- Carries one 150 mm wafer from a load lock onto a chuck, in vacuum. Origin: wafer centre over the chuck, z = 0 on the chuck's face. The arm comes from −y and withdraws that way.
- Wafer: 0.675 mm thick, 28 g, its 57.5 mm flat toward the arm. Its underside must travel at z = 10.
- Arm beam: 40 mm wide, top at z = 8, ending at y = −118. M3 threads at x = ±12, y = −126 and −140.
- Three lift pins, 3 mm thick, stand on a 36 mm circle, one of them at +y. They rise to z = 14.2 and take the wafer before the arm leaves.
- A ring round the chuck stands at z = 2. The way in is a slit 222 mm wide, from z = −3 to 29.
- Only the wafer's rim may be touched. Speed is 200 mm/s.
- Make 30 yearly.

The pins stand up through the wafer's middle while the arm pulls back, so the blade has to be a fork, open at its far end. The gap is 50 mm wide and clears the pins by about 7 mm.

The height is tight. With the beam at z = 8 and the wafer at z = 10, there is room for 2 mm of metal under the wafer. I use 2.5 mm 6061 sheet with a pocket 0.5 mm deep. The raised pins then lift the wafer 3.7 mm clear of the blade's top.

The pocket is 150.5 mm across, but its wall ends at the blade's sides, 50 mm from the middle. So it centres the wafer within 0.27 mm along the arm and 0.38 mm across it. A second recess, 144 mm across and 0.8 mm deep, leaves a narrow ledge, and the wafer lies on its outer 3 mm only.

The outline is laser-cut. The sheet is then taped down for milling the pocket, since a vice would bow it. Hard anodising keeps bare aluminium off the wafer. The blade is 100 mm wide and narrows to the beam's 40 mm at its root.

The model, in FreeCAD:

```python
"""Blade. The origin is under the wafer's centre, on the blade's underside, which travels at the brief's z = 8; the fork passes round the lift pins."""

import math

import FreeCAD as App
import Part
from FreeCAD import Vector

SIDES = (-1, 1)
CLEAR = {3: 3.4, 4: 4.5, 5: 5.5, 6: 6.6, 8: 9, 10: 11, 16: 16.5, 20: 20.5, 22: 22.5}
WAFER_D = 150
BLADE_POCKET_D = WAFER_D + 0.5
PIN_CIRCLE = 36
LOCK_Y = -312
ARM_STROKE = 484
ARM_HOME = -525
BEAM_L = 235
BLADE_T = 2.5
WAFER_HOME, BLADE_POCKET, BLADE_RELIEF = -LOCK_Y - ARM_STROKE, 0.5, (WAFER_D - 6, 0.8)
BLADE_SCREWS = [(s * 12, BEAM_L - y) for s in SIDES for y in (8, 22)]


def boss(d, z0, z1):
    return Part.makeCylinder(d / 2, z1 - z0, Vector(0, 0, z0))


def slab(w, l, r, z0, z1, x=0, y=0):
    points = [(x + i * w / 2, y + j * l / 2, r) for i, j in ((-1, -1), (1, -1), (1, 1), (-1, 1))]
    return prism(points, z0, z1)


def profile(points, z):
    """A closed outline; a third number rounds that corner."""
    corners = []
    for i, point in enumerate(points):
        corner = Vector(point[0], point[1], z)
        if len(point) == 2:
            corners.append([corner])
            continue
        r = point[2]
        before, after = points[i - 1], points[(i + 1) % len(points)]
        back = (Vector(before[0], before[1], z) - corner).normalize()
        ahead = (Vector(after[0], after[1], z) - corner).normalize()
        half = back.getAngle(ahead) / 2
        inward = (back + ahead).normalize()
        reach = r / math.tan(half)
        middle = corner + inward * (r / math.sin(half) - r)
        corners.append([corner + back * reach, middle, corner + ahead * reach])

    edges = []
    for i, corner in enumerate(corners):
        edges.append(Part.LineSegment(corners[i - 1][-1], corner[0]).toShape())
        if len(corner) == 3:
            edges.append(Part.Arc(*corner).toShape())
    return Part.Face(Part.Wire(edges))


def prism(points, start, end):
    return profile(points, start).extrude(Vector(0, 0, end - start))


def drill(places, d, depth):
    """Holes that go down from each place."""
    return [Part.makeCylinder(d / 2, depth, place - Vector(0, 0, depth)) for place in places]


shift = ARM_HOME - WAFER_HOME
root = shift + BEAM_L - 30
blade = prism([(-20, root), (20, root), (50, -85, 20), (50, 80, 6), (-50, 80, 6), (-50, -85, 20)], 0, BLADE_T)
blade = blade.cut(slab(PIN_CIRCLE + 14, 140, 20, 0, BLADE_T, 0, 45))
blade = blade.cut(boss(BLADE_POCKET_D, BLADE_T - BLADE_POCKET, BLADE_T))  # wafer pocket 150
blade = blade.cut(boss(BLADE_RELIEF[0], BLADE_T - BLADE_RELIEF[1], BLADE_T))  # only the wafer's rim lies on it
blade = blade.cut(drill([Vector(x, y + shift, BLADE_T) for x, y in BLADE_SCREWS], CLEAR[3], BLADE_T))

result = blade.removeSplitter()
Part.show(result)
```
